Behind the front of a vacuum positioning stage lie a position probe, its cable and fine solder joints. A removable cover protects them from hands and tools, and comes off for service.

- Datum: centre of a recess in the aluminium frame, 80.5 x 18.5 mm, corners R3, 1.5 mm deep.
- Four M2.5 tapped holes at ±37 along and ±5.8 up, for countersunk screws with heads 4.7 mm across.
- Cover and screw heads may not stand out from the frame's face.
- The space behind is pumped out with the chamber, so no seal is wanted.
- There is no load beyond handling.
- Vacuum to 10⁻⁶ mbar, baked at 80 °C; bare metal only.
- 50 a year.

With no pressure or load to carry, a flat plate will do. It is 1.5 mm thick and finishes flush with the frame.

The outline is 80.2 x 18.2 mm with corners of 2.85, which leaves 0.15 mm all round. The plate drops in without force, and air escapes past its edge.

Each 3.1 mm hole gives the M2.5 screws room to find their threads. The 90° countersinks open to 5.5 mm, wider than the 4.7 mm heads, so the 1.5 mm high heads sit flush with the face. The countersinks come within 0.35 mm of the plate's ends, which is thin but carries nothing.

Aluminium 6061 matches the frame's expansion in the bake and can stay bare. At 50 a year the plate is milled from sheet, countersunk, and tumbled to take off sharp edges.

The model, in CadQuery:

```python
"""Front cover."""

import cadquery as cq

COVER_H, COVER_R, COVER_T, COVER_END, COVER_V = 18.2, 2.85, 1.5, 3.1, 5.8
COVER_HOLE = 3.1
COVER_SINK = 5.5
FRONT_SCREWS = 74
span = FRONT_SCREWS

plate = (
    cq.Workplane("XY")
    .rect(span + 2 * COVER_END, COVER_H)
    .extrude(-COVER_T)
    .edges("|Z")
    .fillet(COVER_R)
    .faces(">Z")
    .workplane(origin=(0, 0, 0))
    .rarray(span, 2 * COVER_V, 2, 2)
    .cskHole(COVER_HOLE, COVER_SINK, 90)
)

result = plate
```
